A powered prosthetic thumb needs a base that the other hand swings between two positions 68° apart; 300 are made a year. With x forward along the 4 mm swing shaft from the hub's front face and z out toward the thumb, two fixed lugs stand 10.1 mm apart; the thumb bends on a 3 mm pin at (0, 25) between cheeks 10.6 mm apart; its drive link, 4 mm wide, pulls with up to 300 N on a 2 mm pin at (6.5, 15.75); and a side link's 3 mm stud sits at (−2.2, 29.7). Opposite the thumb at mid-swing, 10° off its line toward −y, a 6 mm spring ball presses forward at 10.2 mm radius with 57 to 104 N over its 2 mm stroke from a sleeve that ends at x −4.8, and a fixed 2.5 mm stop pin enters from the front at 8.7 mm radius, to x −1.8; a 4 × 2 mm sensor magnet goes in one side.

The thumb's whole load crosses a narrow hub, and a steel ball wears on its rear. I mill it in one piece from 420 stainless and harden it at the detents.

The hub is 10 mm long, for 0.1 mm of play between the lugs, with a 4.03 mm bore. The head is 10.4 mm wide for the thumb's cheeks. A fork of 4.2 mm takes the drive link and leaves 3.1 mm each side, where 300/(2 × 3.1 × 2) is 24 MPa.

Opposite the thumb a tail 4.6 mm thick reaches to 11.7 mm radius. Two notches in its rear face are 5.3 mm wide. The 6 mm ball sinks 1.6 mm and rests on their edges, clear of the 1.7 mm floor. At 62 N that slope holds about 62 × 1.88 × 10.2 mm = 1.2 N m before friction.

An arc groove 2 mm deep in the front face runs over the stop pin and ends the swing at 68°. The magnet has a pocket in the head's side.

The part in CadQuery (millimetres):

```python
"""Thumb bracket. Swings about X between the chassis' lugs; z points out to the flexion axis."""

import math
import cadquery as cq

RUN = 0.03  # a running hole is this much over its pin
RETAIN = 0.02  # play for retaining compound
LINK_PIN = 2
LUG_EYE = 2.4
SWING_RANGE = 68
SWING_PIN = 4
HUB_R = 4.3
HUB_L = 10
TAIL_R = 11.7
TAIL_CORNERS = [(-10.4, -5.1), (8, -8.2)]
TAIL_T = 4.6
FORK_ROOM = 2.7
FORK_SLOT = 4.2
DETENT_R, DETENT_W, DETENT_DEEP, DETENT_SKEW = 10.2, 5.3, 1.7, 10
STOP_R = 8.7
STOP_PIN = 2.5
STOP_SLOT = 2.7
STOP_DEEP = 2
THUMB_RISE = 25
THUMB_PIN = 3
THUMB_CRANK = (6.5, -9.25)
THUMB_LINK_ROOT = (-2.2, 4.7)
HEAD_W = 10.4
STUD_D = 3
MAGNET_D = 4
MAGNET_T = 2
MAGNET_SEAT = (3 - HUB_L, 4.5)


def belt(plane, circles):
    """The outline that runs anticlockwise round circles (u, v, radius); a negative radius is a hollow."""
    normals, marks = [], []
    for (u, v, r), (u2, v2, r2) in zip(circles, circles[1:] + circles[:1]):
        normals.append(math.atan2(v2 - v, u2 - u) - math.acos((r - r2) / math.hypot(u2 - u, v2 - v)))
    for (u, v, r), a, b in zip(circles, normals[-1:] + normals, normals):
        wrap = (b - a) % math.tau if r > 0 else -((a - b) % math.tau)
        angles = [a + wrap * k / 2 for k in range(3 if r else 1)]
        marks.append([(u + r * math.cos(t), v + r * math.sin(t)) for t in angles])
    outline = cq.Workplane(plane).moveTo(*marks[-1][-1])
    for mark in marks:
        outline = outline.lineTo(*mark[0])
        if len(mark) == 3:
            outline = outline.threePointArc(mark[1], mark[2])
    return outline.close()


def polar(r, degrees):
    """The point at a radius and an angle."""
    return r * math.cos(math.radians(degrees)), r * math.sin(math.radians(degrees))


crank, root = (THUMB_CRANK[0], THUMB_RISE + THUMB_CRANK[1]), (THUMB_LINK_ROOT[0], THUMB_RISE + THUMB_LINK_ROOT[1])

head = belt(
    "XZ",
    [
        (-HUB_L, 0, 0),
        (0, 0, 0),
        (3, 7, -3),
        (*crank, LUG_EYE),
        (8.6, THUMB_RISE - 3.1, -4),
        (0, THUMB_RISE, 3.8),
        (*root, LUG_EYE),
        (4 - HUB_L, 5, 4),
    ],
).extrude(HEAD_W / 2, both=True)

tail_limits = (
    cq.Workplane("YZ")
    .polyline(
        [
            (-HEAD_W / 2, 0),
            TAIL_CORNERS[0],
            *((y, -2 * TAIL_R) for y, _ in TAIL_CORNERS),
            TAIL_CORNERS[1],
            (HEAD_W / 2, 0),
        ]
    )
    .close()
    .extrude(-TAIL_T)
)
tail = cq.Workplane("YZ").circle(TAIL_R).extrude(-TAIL_T).intersect(tail_limits)
hub = cq.Workplane("YZ").circle(HUB_R).extrude(-HUB_L)
bracket = head.union(tail).union(hub)

# fork for the drive link
fork = (
    cq.Workplane("YZ", origin=(crank[0] - FORK_ROOM, 0, 0))
    .moveTo(0, (6 + THUMB_RISE + 3) / 2)
    .rect(FORK_SLOT, THUMB_RISE + 3 - 6)
    .extrude(10)
)
bracket = bracket.cut(fork)

swing_hole = cq.Workplane("YZ").circle((SWING_PIN + RUN) / 2).extrude(-HUB_L)
cross_holes = (
    cq.Workplane("XZ")
    .moveTo(0, THUMB_RISE)
    .circle((THUMB_PIN + RUN) / 2)
    .moveTo(*crank)
    .circle((LINK_PIN + RUN) / 2)
    .moveTo(*root)
    .circle((STUD_D + RETAIN) / 2)
    .extrude(HEAD_W, both=True)
)
bracket = bracket.cut(swing_hole).cut(cross_holes)

# the stop pin's arc
middle, half = 270 - DETENT_SKEW, SWING_RANGE / 2 - math.degrees((STOP_SLOT - STOP_PIN) / 2 / STOP_R)
inner, outer = STOP_R - STOP_SLOT / 2, STOP_R + STOP_SLOT / 2
stop = (
    cq.Workplane("YZ")
    .moveTo(*polar(outer, middle - half))
    .threePointArc(polar(outer, middle), polar(outer, middle + half))
    .tangentArcPoint(polar(inner, middle + half), relative=False)
    .threePointArc(polar(inner, middle), polar(inner, middle - half))
    .tangentArcPoint(polar(outer, middle - half), relative=False)
    .close()
    .extrude(-STOP_DEEP)
)
bracket = bracket.cut(stop)

# the ball sits deep between these edges: 2 N m, 1.2 without friction
detents = (
    cq.Workplane("YZ", origin=(-TAIL_T, 0, 0))
    .polarArray(DETENT_R + (DETENT_W - 1) / 2, middle - SWING_RANGE / 2, SWING_RANGE, 2)
    .slot2D(2 * DETENT_W + 1, DETENT_W)
    .extrude(DETENT_DEEP)
)
bracket = bracket.cut(detents)

magnet = (
    cq.Workplane("XZ", origin=(0, -HEAD_W / 2, 0))
    .moveTo(*MAGNET_SEAT)
    .circle((MAGNET_D + 0.1) / 2)
    .extrude(-MAGNET_T)
)
bracket = bracket.cut(magnet)

result = bracket
```
